The neck joins a robot's forearm to its bending hand. Datum: the point where the roll axis crosses the bend axis.

- Rear: roll reducer's output, face 165 mm back, Ø122 pilot, six M8 on Ø110, screwed from the front.
- Inside, from the rear: a bearing cartridge, Ø60 with a Ø83 x 4 flange and four M4 on Ø71, whose front end lies 34 mm from the datum.
- Right, seen from the front: bend reducer's output, face 40 out, Ø66 pilot, seven M8 on Ø82.
- Left: a hand bearing (bore 45, 7 wide) at 50 to 57 out. Inside it, a cross shaft's pair of Ø35 bearings at 32.5 to 54.5.
- Zero marks: a gauge's pins enter two reamed Ø6 holes, 8 deep. The one for roll is in the rear flange's right rim, 158 back; the one for bend is on top, straight above the datum.

The hand's fork leaves 41 mm on the left and 59 on the right, and folds 125° both ways past the stem. Peak bending torque is 620 N·m. Gears inside run in grease. Make 1,500 a year.

The fork allows a stem of little more than 80 mm across, and a cartridge fills its inside, so stiffness must come from the material. I choose ductile iron, sand-cast round one core and milled from three sides; only the gauge hole on top needs a fourth.

The stem is Ø76 where the hand folds over it and widens toward the rear flange. Its thinnest wall, round the Ø63 core, is 6.5 mm. The peak torque bends it there to 620,000 / 22,700 = 27 MPa.

The cartridge gets one Ø60 seat, 96.5 mm long, which keeps it in line. The recess for its flange is 4.5 deep against a 4 mm flange, so the reducer's face never bears on it. The rear flange is 14 thick, with a flat turned for the six screw heads.

A barrel crosses the front. Its right end is bored Ø66 for the reducer. The left one is a trunnion, Ø45 outside and Ø35 inside, so that both sets of bearings share one stub.

The model, in FreeCAD:

```python
"""Neck."""

import math
import FreeCAD as App
import Part
from FreeCAD import Vector

MIDDLE = [(0, 0)]
PITCH = {3: 0.5, 4: 0.7, 5: 0.8, 6: 1, 8: 1.25, 10: 1.5, 12: 1.75, 16: 2, 20: 2.5}
LEAD_IN = 0.5
STOCK = 3
SNUG = 0.01  # interference of bearing seats (k5 on shafts, N7 in housings)
SNAP_RINGS = {"SB35": (36, 31.4, 1.5)}
RING_PLAY = 0.1


def polar(r, angle, at=(0, 0)):
    return at[0] + r * math.cos(math.radians(angle)), at[1] + r * math.sin(math.radians(angle))


def circle_of(count, d, start=0, at=(0, 0)):
    return [polar(d / 2, start + 360 * k / count, at) for k in range(count)]


GAUGE_D = 6
NECK_BOLTS, NECK_PILOT = (6, 110, 30), 122  # a straight driver passes the bare neck at these six places
NECK_REAR, NECK_SEAT, NECK_FLANGE, NECK_FACE, TRUNNION_END = -169, -165, -151, 40, -58
NECK_STEM = [(0, -173), (64, -171.5), (64, -148.5), (42, -147.5, 2), (41, -128, 30), (38, -104, 30), (38, 0), (0, 0)]
NECK_BARREL = [(0, -62), (26, -61), (26, -41.5), (50, -40.5, 5), (50, 42.5), (0, 44)]
NECK_BORE, NECK_CORE = 63, 54
HOUSING_D, HOUSING_TOP, HOUSING_FLOOR = 60, -160.5, -62
HOUSING_FLANGE_D, HOUSING_SCREWS = 83, circle_of(4, 71, 45)
B_BOLTS = [polar(41, 45 * k) for k in range(-3, 4)]
NECK_FLOOR, CROSS_BEARINGS, PAIR_END = -26, {"7202": (32.5, 43.5)}, 54.5


def spot(side, at, level):
    """The point at that level of a side's axis."""
    a, b = at
    if side[-1] == "X":
        return Vector(level, a, b)
    if side[-1] == "Y":
        return Vector(a, level, b)
    return Vector(a, b, level)


def way(side):
    return spot(side, (0, 0), -1 if side[0] == "-" else 1)


def outline(points):
    """A polygon; a third number rounds that corner."""
    corners = [Vector(p[0], p[1], 0) for p in points]
    edges, ends = [], []
    for i, p in enumerate(points):
        corner = corners[i]
        if len(p) > 2:
            r = p[2]
            a = (corners[i - 1] - corner).normalize()
            b = (corners[(i + 1) % len(corners)] - corner).normalize()
            half = a.getAngle(b) / 2
            start = corner + a * (r / math.tan(half))
            end = corner + b * (r / math.tan(half))
            middle = corner + (a + b).normalize() * (r / math.sin(half) - r)
            ends.append((start, end, middle))
        else:
            ends.append((corner, corner, None))
    for i, (start, end, middle) in enumerate(ends):
        if middle is not None:
            edges.append(Part.Arc(start, middle, end).toShape())
        edges.append(Part.LineSegment(end, ends[(i + 1) % len(ends)][0]).toShape())
    return Part.Face(Part.Wire(edges))


def drilled(side, d, top, floor, at=MIDDLE):
    return [Part.makeCylinder(d / 2, abs(top - floor), spot(side, p, top), way(side) * -1) for p in at]


def seat(side, d, top, floor, fit=False):
    """A round recess; a fit has a lead-in."""
    tools = drilled(side, d, top, floor)
    if fit:
        tools.append(Part.makeCone(d / 2 + LEAD_IN, d / 2 - LEAD_IN, 2 * LEAD_IN, spot(side, (0, 0), top), way(side) * -1))
    return tools


def tapped(side, d, top, floor, at):
    pitch = PITCH[d]
    drill_floor = floor + 2 * pitch if floor > top else floor - 2 * pitch
    return drilled(side, d, top, floor, at) + drilled(side, d - pitch, top, drill_floor, at)


def groove(side, inner, outer, top, floor):
    """An undercut ring."""
    return [drilled(side, outer, top, floor)[0].cut(drilled(side, inner, top, floor)[0])]


def spigot(side, inner, outer, top, floor):
    """The ring cut away round a pilot, which has a lead-in."""
    depth, tip = abs(top - floor), inner / 2 - 2 * LEAD_IN
    cone = Part.makeCone(tip, tip + depth, depth, spot(side, (0, 0), top), way(side) * -1)
    pilot = drilled(side, inner, top, floor)[0].common(cone)
    return [drilled(side, outer, top, floor)[0].cut(pilot)]


def neck_skin():
    stem = outline([(p[1], p[0], *p[2:]) for p in NECK_STEM]).revolve(Vector(0, 0, 0), Vector(1, 0, 0), 360)
    barrel = outline(NECK_BARREL).revolve(Vector(0, 0, 0), Vector(0, 1, 0), 360)
    return stem.fuse(barrel).removeSplitter()


def neck_hollow():
    return [Part.makeCylinder(NECK_CORE / 2, 195, Vector(-19, 0, 0), Vector(-1, 0, 0)),
            Part.makeCylinder(NECK_BORE / 2, -HOUSING_FLOOR - 17, Vector(-19, 0, 0), Vector(-1, 0, 0)),
            Part.makeCylinder((NECK_BORE - STOCK) / 2, 110, Vector(0, NECK_FLOOR, 0), Vector(0, 1, 0))]


ring_d, _, ring_t = SNAP_RINGS["SB35"]
bearing_floor = -CROSS_BEARINGS["7202"][0]

cuts = [
    seat("-X", 150, NECK_REAR - 5, NECK_REAR),
    seat("-X", NECK_PILOT, NECK_REAR, NECK_SEAT, fit=True),
    seat("-X", HOUSING_FLANGE_D + 1, NECK_SEAT, HOUSING_TOP),
    seat("-X", HOUSING_D, HOUSING_TOP, HOUSING_FLOOR, fit=True),
    groove("-X", 88, 136, NECK_FLANGE, NECK_FLANGE + 6),
    drilled("-X", 9, NECK_SEAT, NECK_FLANGE + 1, circle_of(*NECK_BOLTS)),
    tapped("-X", 4, HOUSING_TOP, HOUSING_TOP + 10, HOUSING_SCREWS),
    seat("+Y", 120, NECK_FACE + 5, NECK_FACE),
    seat("+Y", 66, NECK_FACE, NECK_FLOOR + 1, fit=True),
    seat("+Y", 56, NECK_FLOOR, -30.5),
    tapped("+Y", 8, NECK_FACE, NECK_FACE - 17.5, B_BOLTS),
    seat("-Y", 70, TRUNNION_END - 5, TRUNNION_END),
    spigot("-Y", 45 + SNUG, 110, TRUNNION_END, -39),
    seat("-Y", 35 - SNUG, TRUNNION_END, bearing_floor, fit=True),
    seat("-Y", 30, bearing_floor, -29),
    drilled("-Y", ring_d, -PAIR_END - ring_t - RING_PLAY, -PAIR_END),  # snap ring
]
holes = [
    drilled("+Y", GAUGE_D, 64, 56, [(-158, 0)]),
    drilled("+Z", GAUGE_D, 50, 42),
]

part = neck_skin()
for tools in [neck_hollow()] + cuts + holes:
    for tool in tools:
        part = part.cut(tool)

result = part.removeSplitter()
Part.show(result)
```
